- Close a small battery box on a robot's base, and bring the board and its cells out when it is removed.
- Datum: centre of the box's rim.
- Rim: 130 × 82 mm outside with 8 mm corners, round a 104 × 76 mm opening. The land is 13 mm wide at the ends but only 3 mm along the sides.
- The box's own fixing screws sit in 8 mm sinks in the end lands, at ±58.5 and ±28 mm. They must be covered.
- Board: 100 × 74 mm, with 3.2 mm holes on a 91 × 65 mm rectangle, to hang about 7 mm below the rim side of the lid.
- A 1.5 mm rubber gasket lies between, pressed to 1.2 mm.
- IP54, oil mist and dust.
- 200 a year, opened about yearly.

A flat lid needs no tool if it is laser cut from sheet, and painted mild steel is cheap and stiff. It follows the rim, 130 × 82 mm with 8 mm corners, so no edge stands out.

Screws fit only in the end lands. Four M4 clearance holes on 117 × 32 mm stand in the middle of those lands, between the sinks of the box's own screws. The long sides therefore have no screw to press the gasket, and the lid's stiffness must do it: hence 3.04 mm sheet and not a thin cover.

Even so, it does this only in part. Pressed to 1.2 mm, rubber of 60 Shore A pushes back with about 1.5 MPa, which is 9 N/mm on the two 3 mm lands. With 192 mm⁴ in the lid's section, that would bow it by 5 × 9 × 117⁴ / (384 × 210 000 × 192) = 0.54 mm, more than the whole squeeze of 0.3 mm. Midway along the sides the gasket keeps only about 0.08 mm of squeeze, and a lid or rim 0.1 mm out of flat takes that away, so IP54 is not sure with the gasket alone. Both faces of the gasket therefore get a thin coat of oil-resistant, non-setting sealant along the long sides. It fills the few hundredths of a millimetre that may then gape, and still lets the lid come off. It must be wiped off and renewed each time the box is opened, about once a year; without it, IP54 is again not sure.

Four 4.2 mm holes on 91 × 65 mm take self-clinching standoffs for the board. These are blind, so nothing leaks through, and there are no loose nuts to lose when the cells are changed. Being small and close in tolerance, these holes are drilled after the outline is cut.

The model, in CadQuery:

```python
"""Battery lid. It carries the battery board, so that the cells come out with it.
Its rim side is z = 0, which lies 1.2 above the box's rim, on the pressed gasket.
Along the long sides, both faces of the gasket get a thin coat of oil-resistant, non-setting sealant, renewed at each opening."""

import cadquery as cq

CLEARANCE = {3: 3.4, 4: 4.5, 5: 5.5, 6: 6.6, 8: 9, 10: 11, 12: 13.5, 16: 17.5}  # ISO 273, medium

PLATE_THICK = 3.04
BATTERY_CASE = (130, 82)
LID_BOLTS = (117, 32)  # M4 x 10; this lid's screws have no captive washers
BOARD = (100, 74)
STANDOFF_D = 4.2
BOARD_HOLES = (BOARD[0] - 9, BOARD[1] - 9)

lid = (
    cq.Workplane("XY")
    .box(*BATTERY_CASE, PLATE_THICK, centered=(True, True, False))
    .edges("|Z")
    .fillet(8)
)

lid = (
    lid.faces(">Z")
    .workplane(origin=(0, 0, PLATE_THICK))
    .rect(*LID_BOLTS, forConstruction=True)
    .vertices()
    .hole(CLEARANCE[4])
)

lid = (
    lid.faces(">Z")
    .workplane(origin=(0, 0, PLATE_THICK))
    .rect(*BOARD_HOLES, forConstruction=True)
    .vertices()
    .hole(STANDOFF_D)
)

result = lid
```
